On a tracked cleaning robot, the inner end of the right idler's axle is held in a sliding block, and a level M6 screw pulls the block rearward to tighten the track. House them so that water may enter round block and screw but never the aluminium hull.

Datum: idler axis at the inner face of the hull's side.
- Block: 30 long, 35 high, 16 thick; centre 6.5 below the axis and 10.5 inboard. It travels 4 back and 13 forward.
- Screw: 18 below the axis, 10.5 inboard; Ø12 washer; turned from behind. Pull about 400 N at peak drive.
- Hull floor: 31.2 below the axis. From 24.6 behind the axis it rises rearward at 30 degrees. Side and slope may be cut open where you need it.
- Free room: 33 inboard, 70 forward, 33 up; but only 18 up from 65 behind the axis.

300 a year.

Milling the housing from one block of 6061 leaves no inner seam that could leak. Its two mouths open through the hull's side and slope, and both can be welded from outside.

The block sets the pocket. Its 30 mm length plus 17 mm of travel gives 47 mm, and 6 mm more at each end keeps the cutter's corner radii out of the block's way: 59 mm. The height is 35.5 mm for 35, and the depth 19 mm, half a millimetre past the block's inboard face. A 6 mm floor remains behind it in the 25 mm thick body.

The screw passes a 6.6 mm hole and seats 31 mm behind the axis, on a 6 mm wall. A 13 mm bore from the rear admits washer and key. The underside follows floor and slope, and the top falls away rearward to stay below the 18 mm limit. About 7 mm of metal stands round the pocket above, below and in front, which gives the weld round the side's mouth a solid backing. The screw's mouth lacks it at the lower lip, where bore and slope meet at 30 degrees: on a 3.5 mm land the metal there would be at most 2 mm thick, and would melt into the bore. The designer of the hull's skin is therefore asked to end the slope's opening 8 mm down the slope from that lip, where the nearest edge of the bore is 4.4 mm away. This edge of the opening lies only 4 mm from the bend between slope and floor, so it is to be cut after folding, or the strip left there would not fold flat against the housing.

The part in build123d (millimetres):

```python
"""Right tension housing. It stands in the corner of floor and rear ramp. Origin on the idler's axis at the open face, x forward."""

from math import cos, pi, radians, tan
from build123d import *

PANEL_PLAY = 0.5
CLEAR = {3: 3.4, 4: 4.5, 5: 5.5, 6: 6.6, 8: 9}
HULL_X = 140
HULL_Y = 304
FLOOR_Z = 22
SIDE_T = 4
SKIN_T = 3
REAR_CHINE_Z, FRONT_CHINE_Z = 52, 40
RAMP = {-1: 30, 1: 20}  # slope of the floor's rear and front end
INSIDE_X = HULL_X - SIDE_T
REAR_RAMP_Y = -HULL_Y + (REAR_CHINE_Z - FLOOR_Z) / tan(radians(RAMP[-1]))
FRONT_RAMP_Y = HULL_Y - (FRONT_CHINE_Z - FLOOR_Z) / tan(radians(RAMP[1]))
BELT_PITCH = 8
BELT_TEETH = 158
PITCH_LINE = 0.686
CARCASS = 6
TREAD = 5
DRIVE_TEETH, IDLER_TEETH, ROLLER_TEETH = 50, 36, 16
DRIVE_R, IDLER_R, ROLLER_R = (n * BELT_PITCH / (2 * pi) - PITCH_LINE for n in (DRIVE_TEETH, IDLER_TEETH, ROLLER_TEETH))
DRIVE_Z, IDLER_Z, ROLLER_Z = (r + CARCASS + TREAD for r in (DRIVE_R, IDLER_R, ROLLER_R))
DRIVE_Y = 232
FREE_RUN = (BELT_TEETH - (DRIVE_TEETH + IDLER_TEETH) / 2) * BELT_PITCH / 2
WHEELBASE = FREE_RUN - 2 * (DRIVE_R - IDLER_R) ** 2 / FREE_RUN
IDLER_Y = DRIVE_Y - WHEELBASE
TENSION_BACK, TENSION_FORWARD = 4, 13  # fully forward, the track's guide rib slips over both wheels
DRAW_X = 125.5
DRAW_DROP = 18
DRAW_SEAT = 31
DRAW_MOUTH = 13
DRAW_BLOCK = (30, 35, 16)
DRAW_BLOCK_TOP = 11
DRAW_BLOCK_MID = DRAW_BLOCK_TOP - DRAW_BLOCK[1] / 2
HOUSING_T, HOUSING_REAR, HOUSING_FRONT, HOUSING_TOP, HOUSING_SHOULDER = 25, -296, -185, 75, -260
POCKET_DEPTH = 19
POCKET_R = 6


def outline(corners, plane=Plane.XY):
    """A polygon; a third number rounds that corner."""
    with BuildSketch(plane) as sketch:
        with BuildLine():
            Polyline(*[c[:2] for c in corners], close=True)
        make_face()
        for u, v, radius in (c for c in corners if len(c) > 2):
            fillet(sketch.vertices().sort_by_distance((u, v, 0))[0], radius)
    return sketch.sketch


def rod(d, start, end):
    """A cylinder between two points."""
    way = Vector(end) - Vector(start)
    return Solid.make_cylinder(d / 2, way.length, Plane(origin=start, z_dir=way))


def ramp_z(end, y):
    """The underside of the rear (-1) or front (1) ramp."""
    return FLOOR_Z + abs(y - (FRONT_RAMP_Y if end > 0 else REAR_RAMP_Y)) * tan(radians(RAMP[end]))


def ramp_plane(end, y, depth=0):
    """On a ramp at y, depth into its sheet; z points into the hull."""
    return Pos(0, y, ramp_z(end, y) + depth / cos(radians(RAMP[end]))) * Rot(end * RAMP[end], 0, 0)


def draw_pocket(margin):
    """The room in which the draw block slides, with a margin all round; origin on the idler's axis."""
    with BuildSketch() as pocket:
        with Locations(((TENSION_FORWARD - TENSION_BACK) / 2, DRAW_BLOCK_MID)):
            RectangleRounded(DRAW_BLOCK[0] + TENSION_FORWARD + TENSION_BACK + 2 * (POCKET_R + margin), DRAW_BLOCK[1] + PANEL_PLAY + 2 * margin, POCKET_R + margin)
    return pocket.sketch


floor, toe, heel = FLOOR_Z + SKIN_T, REAR_RAMP_Y + SKIN_T * tan(radians(RAMP[-1] / 2)), ramp_plane(-1, HOUSING_REAR, SKIN_T).position.Z
corners = [(HOUSING_REAR, heel), (toe, floor, 6), (HOUSING_FRONT, floor, 3), (HOUSING_FRONT, HOUSING_TOP, 6), (HOUSING_SHOULDER, HOUSING_TOP, 10), (HOUSING_REAR, heel + 4)]
on_screw = lambda x: (x, -DRAW_DROP, DRAW_X - INSIDE_X)
with BuildPart() as housing:
    extrude(outline([(y - IDLER_Y, z - IDLER_Z, *r) for y, z, *r in corners]), HOUSING_T, dir=(0, 0, -1))
    extrude(draw_pocket(0), POCKET_DEPTH, dir=(0, 0, -1), mode=Mode.SUBTRACT)
    add(rod(CLEAR[6], on_screw(0), on_screw(-DRAW_SEAT)), mode=Mode.SUBTRACT)
    add(rod(DRAW_MOUTH, on_screw(-DRAW_SEAT), on_screw(HOUSING_REAR - IDLER_Y)), mode=Mode.SUBTRACT)

result = housing.part
```
